This pinion brings a motor's torque, 0.95 N m and 1.9 N m in a jam, at 3,000 rpm either way into three 18-tooth planets of module 1 and 20°, 12 mm wide, whose axes lie 18 mm from its own. It sits on a 7.98 mm shaft nose with a 2 x 2 x 14 key sunk 1.2 mm, between a shoulder and an 8 mm circlip 16 mm apart, and goes on last, when the shaft's bearing and seal are already in place and must not be pressed on. At final assembly it enters the planets blind, through a 22 mm hole; 1,000 are needed a year.

Since no force may reach the bearing, the pinion slides on by hand: an 8 mm bore on a 7.98 mm nose, a keyway for the torque and the circlip to hold it. In a jam the key sees 1,900 / 4 / (0.8 × 12) = 49 MPa.

The centre distance gives 18 teeth. Their 20 mm tips pass the 22 mm hole with 1 mm all round. The keyway is 2.04 mm wide and 1 mm deep, and leaves more than 2.6 mm of metal under the tooth roots. The length of 16 mm fills the space between shoulder and circlip.

The front end has a 0.5 mm chamfer, so that the teeth find the planets' gaps as the motor is turned and lowered. It's hobbed from 16MnCr5 with the keyway broached, then case-hardened, and the bore is ground.

The model, in build123d:

```python
"""Input sun."""

from math import acos, atan, cos, degrees, hypot, pi, radians, sin, tan
from build123d import *

EDGE, LEAD_IN = 0.3, 0.5  # broken edges; chamfers of the tooth tips at the front end, z = 0, and of the bore at the rear end
SLIP = 0.04
MODULE, PRESSURE_ANGLE, BACKLASH = 1, 20, 0.06
SUN_TEETH = 18
INPUT_SUN_FACE = 16
SUN_BORE = 8
SUN_KEY = (2, 2, 14)
SUN_KEYWAY_DEPTH = 1
OUTWARD = (Align.MIN, Align.CENTER, Align.MIN)


def polar(radius, angle, z=0):
    return Vector(radius * cos(radians(angle)), radius * sin(radians(angle)), z)


SUN_TIP_D = MODULE * (SUN_TEETH + 2)
INPUT_SUN_OUTSIDE = [(SUN_TIP_D, 0, LEAD_IN), (SUN_TIP_D, INPUT_SUN_FACE, EDGE)]
INPUT_SUN_INSIDE = [(SUN_BORE, 0, EDGE), (SUN_BORE, INPUT_SUN_FACE, LEAD_IN)]


def chamfered(outline, bore=False):
    """An outline's corners as (radius, z), each chamfer as two of them. End faces run away from a bore, and toward the axis from an outside."""
    corners = [Vector(d / 2, z) for d, z, *_ in outline]
    face = Vector(1 if bore else -1, 0)
    around = [corners[0] + face, *corners, corners[-1] + face]
    points = []
    for (_, _, *size), before, corner, after in zip(outline, around, corners, around[2:]):
        points += [corner + (other - corner).normalized() * size[0] for other in (before, after)] if size else [corner]
    return [(p.X, p.Y) for p in points]


def half_section(outside, inside=None):
    """The sketch that a turned piece is revolved from."""
    bore = chamfered(inside, bore=True) if inside else [(0, outside[0][1]), (0, outside[-1][1])]
    with BuildSketch(Plane.XZ) as section:
        Polygon(*chamfered(outside), *reversed(bore), align=None)
    return section.sketch


def flank(teeth, low, high, extra):
    """Radius and half angle along an involute tooth that is thicker than half a pitch by extra."""
    pitch_r, pressure = MODULE * teeth / 2, radians(PRESSURE_ANGLE)
    base_r = pitch_r * cos(pressure)
    at_base = (pi * MODULE / 2 + extra) / (2 * pitch_r) + tan(pressure) - pressure
    first, last = (tan(acos(base_r / max(r, base_r))) for r in (low, high))
    rolls = [first + (last - first) * share for share in (0, 0.3, 0.55, 0.8, 1)]
    return [(base_r * hypot(1, roll), degrees(at_base - roll + atan(roll))) for roll in rolls]


def toothed(teeth, root_r, tip_r, extra, first=0):
    """The sketch of a spur gear with a tooth at the angle first."""
    side, step, tooth = flank(teeth, root_r, tip_r, extra), 360 / teeth, []
    for hand in (-1, 1):
        points = [polar(r, hand * half) for r, half in side]
        tooth += [Edge.make_three_point_arc(*points[:3]), Edge.make_three_point_arc(*points[2:])]
        if side[0][0] > root_r + 0.01:  # radial below the base circle
            tooth.append(Edge.make_line(polar(root_r, hand * side[0][1]), points[0]))
    tooth.append(Edge.make_three_point_arc(*[polar(tip_r, hand * side[-1][1]) for hand in (-1, 0, 1)]))
    tooth.append(Edge.make_three_point_arc(*[polar(root_r, a) for a in (side[0][1], step / 2, step - side[0][1])]))
    return Face(Wire([edge.rotate(Axis.Z, first + step * i) for i in range(teeth) for edge in tooth]))


def pinion(teeth):
    return toothed(teeth, MODULE * (teeth / 2 - 1.25), MODULE * (teeth / 2 + 1) + 0.05, -BACKLASH)


with BuildPart() as sun:
    revolve(half_section(INPUT_SUN_OUTSIDE, INPUT_SUN_INSIDE), Axis.Z)
    extrude(pinion(SUN_TEETH), INPUT_SUN_FACE, dir=(0, 0, 1), mode=Mode.INTERSECT)
    Box(SUN_BORE / 2 + SUN_KEYWAY_DEPTH, SUN_KEY[0] + SLIP, INPUT_SUN_FACE, align=OUTWARD, mode=Mode.SUBTRACT)

result = sun.part
```
